A presenter's shelf overhangs the rear of a stage cart. This vertical stay carries one side of it from the deck below.

Heights are measured from the deck:
- The shelf's underside is at 575 mm.
- An angle cleat on the deck and another under the shelf each offer an upright face with a hole for an M6 bolt, at 20 mm and at 555 mm. The stay lies against both faces.
- The upper bolt also holds a diagonal strut on the cleat's other side.
- Cleat feet and screw heads take up 6 mm above the deck and 6 mm below the shelf; the stay must clear them.
- When someone leans on the shelf's rear corner, the stay takes 410 N in compression.
- It is used indoors and in view of the presenter.
- Two are needed a year.

The load is small, so a standard round tube will do: aluminium 6063-T6, 20 mm across with a 1.5 mm wall, sawn and cross-drilled.

Buckling does not decide the size. With 535 mm between the bolts the tube holds π² x 69,000 x 3,754 / 535² = 8.9 kN, against 410 N. The bolt matters more. Its 6.6 mm holes leave 13 mm of the tube's width, and the pressure on the two walls is 410 / (2 x 1.5 x 6) = 23 MPa.

The tube runs 10 mm past each hole, 555 mm in all. That leaves 10 mm to deck and shelf, 4 mm more than the cleats and their screws take up. Both ends are alike, so it cannot be fitted the wrong way up. The bolts are only drawn up snug, which keeps the tube round.

CAD program (FreeCAD, mm):

```python
"""Shelf upright. It lies along x, with its middle at the origin.
DECK_Z and TABLE_Z, the deck's top and the shelf's underside, are heights above the floor."""

import FreeCAD as App
import Part
from FreeCAD import Vector

DECK_Z = 395
TABLE_Z = 970
TUBE_D, TUBE_WALL, TUBE_END = 20, 1.5, 10
CLEAT_PIN = 20
CLEAR = {2: 2.4, 2.5: 2.9, 3: 3.4, 4: 4.5, 5: 5.5, 6: 6.6}
TUBE_TOP_Z = TABLE_Z - CLEAT_PIN
UPRIGHT_SPAN = TUBE_TOP_Z - DECK_Z - CLEAT_PIN
span = UPRIGHT_SPAN

length = span + 2 * TUBE_END
start = Vector(-length / 2, 0, 0)
along = Vector(1, 0, 0)
tube = Part.makeCylinder(TUBE_D / 2, length, start, along).cut(
    Part.makeCylinder(TUBE_D / 2 - TUBE_WALL, length, start, along))
tube.rotate(Vector(0, 0, 0), along, 90)  # keeps the seams clear of the holes

holes = [Part.makeCylinder(CLEAR[6] / 2, 2 * TUBE_D, Vector(x, 0, -TUBE_D))
         for x in (-span / 2, span / 2)]

result = tube.cut(holes)
Part.show(result)
```
